The forearm of a welding robot is rolled by a small servo motor through a toothed belt. This is the pulley on the motor. Distances count from the motor's mounting face, along its shaft.

- Shaft: Ø14, ending at 30 mm, with a flat 0.5 mm deep from 6 mm to the end.
- The wall that carries the motor reaches to 12 mm.
- Belt: HTD 5M, 9 mm wide, running from 25 to 34 mm.
- The driven pulley has 32 teeth; the reduction is 1.6:1.
- The driven pulley keeps the belt from running off away from the motor. This one must keep it from running toward the motor.
- Torque 1.2 N m at peak, reversing; speed up to 4,400 rpm.
- It must come off the shaft for service.
- 400 needed each year.

A reduction of 1.6 from 32 teeth needs 20 teeth, which makes the pulley Ø30.7 over its tips. The peak belt pull is 1.2 N m / 0.0159 m = 75 N, so 6061-T6 is strong enough, and it keeps the inertia on the motor low. The body is turned and the grooves are milled.

The belt runs partly beyond the shaft's end, so the hub points toward the motor, where there is shaft to hold. The teeth take 24 to 35 mm, which gives the 9 mm belt 1 mm on each side. A 1.5 mm flange, 3 mm taller than the teeth, closes the motor side. The other side stays open, so the belt slips on.

The hub is Ø28 and ends at 13.5 mm, 1.5 mm clear of the wall. Its M4 set screw stands 18 mm from the motor's face and bears on the shaft's flat. The hub's 7 mm wall gives that screw ample thread.

The model, in CadQuery:

```python
"""J4 motor pulley. z = 0 is the open end of the teeth, 35 mm from the motor's mounting face; z runs toward the motor."""

from math import atan2, cos, degrees, pi, radians, sin, sqrt

import cadquery as cq


def polar(r, angle):
    return r * cos(radians(angle)), r * sin(radians(angle))


BELT_PITCH = 5
PULLEY_W = 11
PULLEY_FLANGE = 1.5
GROOVE_R, GROOVE_DEEP, GROOVE_FLARE, TOOTH_TIP = 1.6, 2.16, 6, 0.48  # the 5M groove of ISO 13050: a round bottom, flared flanks and rounded tips

teeth, bore, hub, length, screw = 20, 14, 28, 21.5, 4
r = round(teeth * BELT_PITCH / (2 * pi) - 0.57, 2)
top = PULLEY_W + PULLEY_FLANGE


def flank():
    """One side of the groove on +x, from the bottom outward: the ends of the straight flank, and the middle and end of the tip's rounding."""
    way, across = cq.Vector(*polar(1, GROOVE_FLARE)), cq.Vector(*polar(1, GROOVE_FLARE + 90))
    low = cq.Vector(r - GROOVE_DEEP + GROOVE_R, 0) + across * GROOVE_R
    high = low + way * (sqrt((r - TOOTH_TIP) ** 2 - (low.dot(across) + TOOTH_TIP) ** 2) - low.dot(way))
    centre = high + across * TOOTH_TIP
    return low, high, centre + (centre.normalized() - across).normalized() * TOOTH_TIP, centre.normalized() * r


def pulley_outline():
    step = 360 / teeth
    side = [(p.Length, degrees(atan2(p.y, p.x))) for p in flank()]
    outline = cq.Workplane("XY").moveTo(*polar(r, -side[3][1]))
    for k in range(teeth):
        before = [polar(d, k * step - angle) for d, angle in side]
        after = [polar(d, k * step + angle) for d, angle in side]
        outline = (
            outline.threePointArc(before[2], before[1])
            .lineTo(*before[0])
            .threePointArc(polar(r - GROOVE_DEEP, k * step), after[0])
            .lineTo(*after[1])
            .threePointArc(after[2], after[3])
            .threePointArc(polar(r, (k + 0.5) * step), polar(r, (k + 1) * step - side[3][1]))
        )
    return outline.close()


pulley = (
    pulley_outline()
    .extrude(PULLEY_W)
    .faces(">Z")
    .workplane(origin=(0, 0, PULLEY_W))
    .circle(r + 3)
    .extrude(PULLEY_FLANGE)
    .faces(">Z")
    .workplane(origin=(0, 0, top))
    .circle(hub / 2)
    .extrude(length - top)
    .faces(">Z")
    .edges()
    .chamfer(0.5)
    .faces(">Z")
    .workplane(origin=(0, 0, length))
    .hole(bore)
)

tap = cq.Workplane("YZ", origin=(0, 0, top + 4.5)).circle(screw / 2).extrude(hub)

result = pulley.cut(tap)
```
